The long edges of a simulator deck show the raw edge of a 3 mm aluminium tread plate on top of a steel tube. They need a neat cover that spares shins and shoes.

- The straight edge is 1680 mm long. At its front the deck turns inward by 30°, where a similar cover continues; at the rear it ends free.
- The tube's outer face is flush with the plate's edge and 80 mm high.
- Screw heads 9 mm across sit on the plate, centred 20 mm from the edge.
- It should fit the left or the right edge without separate versions.
- Loads: shoes and knocks only. Indoors.
- 24 a year.

An angle covers both the plate's edge and the joint below it. At 24 pieces a year a stock 6063 aluminium angle, cut to length, needs no tooling and matches the tread.

The section is 12 × 20 × 2 mm. The short leg reaches 10 mm in over the tread and stays about 5 mm clear of the screw heads. The long leg hangs 15 mm below the plate, which leaves enough flat tube behind it to bond to, so no screw heads stand out where legs brush past.

The front end needs a 15° mitre, half of the deck's 30° turn. The rear end gets the same mitre although nothing meets it there: the piece is then symmetrical and fits either side. Its outer edge is cut 1682.5 mm long.

To spare shins, the edges all round the top and the outer face are broken by 0.5 mm; the saw would leave the ends sharp. The designer of the cover in front is asked for the same 0.5 mm, so that no edge stands proud at the joint.

The free rear end stands 2 mm past the plate with a 75° corner, for which 0.5 mm is too little. Its exposed corners are filed to a 2 mm radius once the piece has been given its side of the deck, before it is bonded on. The model leaves this radius out: at one end it would make the piece fit one side only, and at both it would open a notch about 5 mm wide in the front joint.

The model, in OpenSCAD:

```openscad
// Side trim, upside down: it lies on its top, with its outer edge along x from 0 and its long leg pointing up.

$fn = 96;
eps = 0.01;

DECK_REAR = -1330;
DECK_KINK = 350;
DECK_TAPER = 30;
TRIM = [12, 20, 2];  // aluminium angle over the edge of the tread: wide, high, wall
TRIM_EDGE_BREAK = 0.5;  // on the edges that a shin or shoe meets

w = TRIM[0];
h = TRIM[1];
wall = TRIM[2];
length = DECK_KINK - DECK_REAR + wall + wall * tan(DECK_TAPER / 2);
mitre = w * tan(DECK_TAPER / 2);

module outline() {
    polygon([[0, 0], [length, 0], [length - mitre, w], [mitre, w]]);
}

// The outline with the corners of the outer face broken
module broken_outline() {
    c = TRIM_EDGE_BREAK;
    x = c * sin(DECK_TAPER / 2);
    y = c * cos(DECK_TAPER / 2);
    polygon([
        [c, 0], [length - c, 0], [length - x, y],
        [length - mitre, w], [mitre, w], [x, y]
    ]);
}

// Section of the angle, with the free edge of its long leg broken
module section() {
    c = TRIM_EDGE_BREAK;
    polygon([
        [0, 0], [w, 0], [w, wall], [wall, wall],
        [wall, h], [c, h], [0, h - c]
    ]);
}

// All round the top (z = 0) and the outer face (y = 0); the rear end's corners are filed to a radius of 2 at fitting
intersection() {
    hull() {
        linear_extrude(eps)
            offset(delta = -TRIM_EDGE_BREAK)
                outline();
        translate([0, 0, TRIM_EDGE_BREAK])
            linear_extrude(h)
                broken_outline();
    }
    translate([-1, 0, 0])
        rotate([90, 0, 90])
            linear_extrude(length + 2)
                section();
}
```
